Please design the cam that works the optional auxiliary switches of a motorised transfer switch. One switch reports source 1 closed, the other source 2.

The main shaft turns 90 degrees anticlockwise from off to source 1 and 90 degrees clockwise to source 2, seen from the front. Its journal is 13.94 mm in diameter, with a 3 mm vertical cross hole (at off) for a slotted pin 3 x 20. Measured along the shaft from that hole, the source 1 plunger works between 0 and 6 mm in front, the source 2 plunger between 0 and 6 mm behind. Both point at the shaft axis from 73 degrees above the horizontal, on the right.

A plunger rests at radius 11 and is fully pressed at radius 16. It must be pressed in the closed position, and released well before the main contacts part, which happens 13 degrees from off. A guard leaves a radius of 41 mm free. The load is only the switches' own springs. Indoors, beside greased parts; 8,000 a year.

Two plungers at one angle must answer to opposite turns of the shaft, so the cam has two tracks, each 6 wide, with their lobes 180 degrees apart. At off the front lobe stands at -17 degrees and the rear one at 163. A quarter turn either way brings one of them to 73 degrees, under its plunger.

Each lobe has 30 degrees of full lift, so the last 15 degrees of travel keep the switch pressed. Straight flanks run down to the base circle 45 degrees from the lobe's middle. On opening, the plunger is therefore released 45 degrees from off, 32 degrees before the contacts part.

The cross hole passes through the base circle of both tracks. That circle is 22 across and the pin 20 long, so its ends lie 1 mm below the surface.

The cam also fits on the pin half a turn round or back to front. Half a turn round, it reports the wrong source as closed. So its front face has a sunk dot, 2 mm across and 0.6 mm deep, at radius 9 and 90 degrees, to show the right way. The cam goes on at off with the dot in front and on top, and each switch, once fitted, is tried in both closed positions.

Glass-filled PBT takes up little moisture and holds the track's size. The mould parts between the tracks, so each lobe draws its own way. Slots from both ends core the lobes to walls of about 2.7 mm, thinning to 1.1 mm where the slots' ends come nearest the flanks. Only the switches' springs press there, so that is enough. The cross hole is drilled in a jig, and the dot in the same clamping, with a 2 mm drill. Until then the blank is the same when turned over, so a moulded dot could end up on the rear face.

The model, in FreeCAD:

```python
"""Auxiliary cam. One track for source 1 and one for source 2; origin on its cross pin, z along the shaft to the front, y up at off."""

import math
import FreeCAD as App
import Part
from FreeCAD import Vector

DRAFT = 0.5
PLAY = 0.2  # round moulded and stamped pieces
SIDES = (1, -1)
AUX_TRACK = 6
AUX_RADII = (11, 16)
AUX_ANGLE = 73
AUX_DWELL = 15
AUX_FOOT = 45
AUX_PIN = 3
DOT = 2  # marks the front face and, at off, the top
DOT_DEEP = 0.6
DOT_RADIUS = 9
THROW = 90  # the shaft's turn from off to either source
FRONT_JOURNAL = 14

ORIGIN = Vector(0, 0, 0)
Y = Vector(0, 1, 0)
Z = Vector(0, 0, 1)


def polar(radius, angle):
    return Vector(radius * math.cos(math.radians(angle)), radius * math.sin(math.radians(angle)), 0)


def taper(length):
    return length * math.tan(math.radians(DRAFT))


def arc_slot(radius, sweep, wide, start, end):
    """Slot about the x axis, widening with the draft from its floor at start to its mouth at end."""
    deep = end - start
    inset = taper(deep)
    inner, outer = radius - wide / 2, radius + wide / 2
    section = Part.Face(Part.makePolygon([
        Vector(inner + inset, 0, start),
        Vector(outer - inset, 0, start),
        Vector(outer, 0, end),
        Vector(inner, 0, end),
        Vector(inner + inset, 0, start),
    ]))
    sector = section.rotated(ORIGIN, Z, -sweep / 2).revolve(ORIGIN, Z, sweep)

    # a half cone rounds off each end
    centre = Vector(radius, 0, start)
    cap = Part.makeCone(wide / 2 - inset, wide / 2, deep, centre, Z, 180)
    last = cap.rotated(ORIGIN, Z, sweep / 2)
    first = cap.rotated(centre, Z, 180).rotated(ORIGIN, Z, -sweep / 2)
    return sector.multiFuse([first, last]).removeSplitter()


def track():
    """One track, standing on XY with its lobe towards +x."""
    base, lobe = AUX_RADII
    inset = taper(AUX_TRACK)

    # the cone's seam is turned away from the lobe
    nose = Part.makeCone(lobe, lobe - inset, AUX_TRACK).rotated(ORIGIN, Z, 180)
    for side in SIDES:
        foot = polar(base, side * AUX_FOOT)
        tip = polar(lobe, side * AUX_DWELL)
        along = (tip - foot).normalize()
        # the flank runs on at both ends, into the base circle and out past the lobe
        near = foot - along * 2
        far = tip + along * 2
        plan = Part.Face(Part.makePolygon([
            near,
            far,
            Vector(far.x, -side * lobe, 0),
            Vector(near.x, -side * lobe, 0),
            near,
        ]))
        # leaning the extrusion inwards gives the flank its draft
        lean = Vector(side * along.y * inset, -side * along.x * inset, AUX_TRACK)
        nose = nose.common(plan.extrude(lean))

    body = Part.makeCone(base, base - inset, AUX_TRACK).fuse(nose).removeSplitter()
    body = body.cut(arc_slot((base + lobe) / 2 - 2, 2 * AUX_DWELL, 3.5, 2, AUX_TRACK))
    bore = (FRONT_JOURNAL + PLAY) / 2
    return body.cut(Part.makeCone(bore - inset, bore, AUX_TRACK))


def auxiliary_cam_blank():
    tracks = []
    for s in SIDES:
        middle = AUX_ANGLE - s * THROW
        half = track()
        if s < 0:
            half = half.mirror(ORIGIN, Z)
        tracks.append(half.rotated(ORIGIN, Z, middle))
    return tracks[0].fuse(tracks[1]).removeSplitter()


pin = Part.makeCylinder(AUX_PIN / 2, 2 * AUX_RADII[1], Vector(0, -AUX_RADII[1], 0), Y)

# the drill's point, sunk to its full width
dot = Part.makeCone(0, DOT / 2, DOT_DEEP, Vector(0, DOT_RADIUS, AUX_TRACK - DOT_DEEP), Z)

result = auxiliary_cam_blank().cut(pin).cut(dot)
Part.show(result)
```
